The receiver's amplifier in this sensor works with very small currents, and motor cables run close by. Design an electrical screen round it, tied to 0 V; 100,000 a year.

Measure from the housing's front face. The screen must cover at least 18 to 42 mm. It slides on from the rear, over a board whose parts sweep a 12.2 mm circle, and is stuck to a plastic holder. The holder is 12.8 mm across at 14 mm and tapers to 12.6 mm at its end, 22.5 mm. The housing's bore is 14 mm, and resin must flow between it and the screen.

A 0.9 mm drain wire is soldered inside the screen's rear rim. Its other end goes into a board hole at 50.5 mm, which an iron must reach with the screen in place. The screen must not short the parts beneath it. Once cast in resin it carries no load.

Copper takes solder directly, and a screen that carries no load can be foil. I blank it 0.1 mm thick and close it over a mandrel into a tube of 12.8 mm bore. That fits the holder and clears the board's parts by 0.3 mm. Outside it measures 13.0 mm, which leaves 0.5 mm all round for resin.

It is 34 mm long and runs from 14 to 48 mm. The front 8.5 mm laps the holder for the adhesive. The rear rim ends 2.5 mm ahead of the drain wire's hole, so the iron can reach the joint.

The foil wraps 356°. The seam stays open by about 0.4 mm, so the edges don't overlap and thicken the tube. A thin varnish insulates it from the parts, masked where the drain wire is soldered.

The part in CadQuery (millimetres):

```python
"""Shield, built along Z from its front rim: z = 0 here is 14 mm behind the housing's front face."""

import cadquery as cq

SHIELD_BORE = 12.8
SHIELD_T = 0.1
SHIELD_L = 34
SHIELD_WRAP = 356
bore = SHIELD_BORE
thickness = SHIELD_T
length = SHIELD_L
angle = SHIELD_WRAP

film = (
    cq.Workplane("XZ")
    .moveTo(bore / 2, 0)
    .rect(thickness, length, centered=False)
    .revolve(angle, (0, 0, 0), (0, 1, 0))
    .rotate((0, 0, 0), (0, 0, 1), 90 - angle / 2)
)

result = film
```
